This nut locks the adjustment of a bicycle's steering bearings. The fitter sets the top race by hand, lays a washer on it and tightens your nut down, so that race and nut jam on the thread.

Its datum is the washer's upper face. The steerer, threaded M25 x 1, stands 10 mm above it, and a 22 mm stem tube comes out of its bore. A flat 11.8 mm from the axis, which keys the washer, runs up one side of the steerer's thread to the top. The washer's round part is 36 mm across. On one side a cable adjuster's locknut begins 22 mm from the axis. The stem's head is more than 50 mm above.

Hard braking tries to lift the race with about 2 kN. Dealers turn the nut with an ordinary large spanner. It is one of the most visible small parts, gets wet, and 30,000 are needed a year.

The load is small for a thread this size. Ten millimetres of M25 x 1 offer roughly 390 mm² in shear. The steerer's flat takes about 11% of that and leaves 350 mm², so 2 kN means about 6 MPa. Soft cold-heading steel, C10C, is enough, and it forms well at 30,000 a year.

I make the nut 10 mm high, so that it uses all the thread above the washer and ends flush with the steerer. It is 33 mm across, which keeps it on the washer's round part and 5.5 mm clear of the adjuster's locknut.

Six flats, in three pairs 30 mm apart, take the spanner. They leave 2.5 mm of wall outside the thread, against 4 mm elsewhere. When a flat faces the cable adjuster, only 7 mm lies between it and the locknut, too little for the jaw of an ordinary 30 mm spanner, which is about 16 mm thick there. With one pair alone, the dealer would then have to free the front brake's wire and take the adjuster out before turning the nut, and set the brake again afterwards. With three, one pair always lies within 30° of the line to the adjuster, and the spanner goes on along it from the far side, its open mouth toward the adjuster. Even at 30° the locknut begins 18 mm ahead of the nut's axis, and the jaws reach only about 15 mm. The rest stays round, and a 2 mm radius on its upper edge removes the sharp corner below the rider's hands. The flats cut that radius away, which would leave each a nearly square upper edge, about 14 mm long, so all six edges have a 0.6 mm chamfer.

It is formed as a ring, trimmed to the six flats, chamfered along their upper edges, tapped and chromed.

The part in CadQuery (millimetres):

```python
"""Head nut."""

import cadquery as cq

STEERER_D = 25
HEAD_NUT_D = 33
HEAD_NUT_H = 10
HEAD_NUT_FLATS = 30  # across each of the three pairs
HEAD_NUT_EDGE = 0.6  # chamfer along the flats' upper edges

flats = True

result = (
    cq.Workplane("XY")
    .circle(HEAD_NUT_D / 2)
    .extrude(HEAD_NUT_H)
    .faces(">Z")
    .edges()
    .fillet(2)
    .faces(">Z")
    .workplane()
    .hole(STEERER_D)
)
if flats:
    result = result.intersect(
        cq.Workplane("XY")
        .polygon(6, 2 * HEAD_NUT_FLATS / 3**0.5)  # measured across its corners
        .extrude(HEAD_NUT_H)
        .faces(">Z")
        .edges()
        .chamfer(HEAD_NUT_EDGE)
    )
```
